A combat robot's sloping front bulkhead has a 608 x 214 mm opening through which the batteries are changed between fights. Design the cover for it, one a year: it must keep dust and debris out, while the steel scoop of the weapon lies in front and takes the blows. From the centre of the opening, the bulkhead has six M6 threads at 0 and ±284 mm across and ±117 mm up the slope; the weapon's legs pass 21 mm in front of the bulkhead, and the robot is close to its mass limit.

The scoop takes the blows, so this is a dust cover and can be as light as handling allows. In 1 mm 5052 aluminium it weighs 0.628 × 0.254 × 2.7 = 0.43 kg; steel of that thickness would weigh 1.25 kg.

It is a flat sheet of 628 x 254 mm, cut by laser. It laps the bulkhead by 10 mm at each side and by 20 mm above and below. The wider laps hold the screws and leave 10 mm from each hole's centre to the sheet's edge. A flat sheet with low screw heads stays well inside the 21 mm in front of the bulkhead.

The holes are 7 mm for M6, which gives room to line up six screws quickly in the pits. The corners are rounded to 12 mm, so that they do not stab or catch. That does nothing for the long edges, which the laser leaves sharp and the model does not break: deburr the outline and the holes on both faces before anyone handles the cover in the pits.

The model, in CadQuery:

```python
"""Nose cover. It only keeps dirt out: the scoop lies over it."""

import cadquery as cq

CLEAR = {3: 3.4, 4: 4.5, 5: 5.5, 6: 6.6, 8: 9, 10: 11}  # clearance holes, ISO 273 medium
NOSE_DOOR = (608, 214)
DOOR_LAP, NOSE_COVER_T = 20, 1


def door_screws(door):
    """Three screws above and three below an opening."""
    return [(x * (door[0] / 2 - 20), y * (door[1] + DOOR_LAP) / 2) for y in (-1, 1) for x in (-1, 0, 1)]


cover = (
    cq.Workplane("XY")
    .rect(NOSE_DOOR[0] + DOOR_LAP, NOSE_DOOR[1] + 2 * DOOR_LAP)
    .pushPoints(door_screws(NOSE_DOOR))
    .circle(CLEAR[6] / 2 + 0.2)
    .extrude(NOSE_COVER_T)
    .edges("|Z and (<X or >X)")
    .fillet(12)
)

result = cover
```
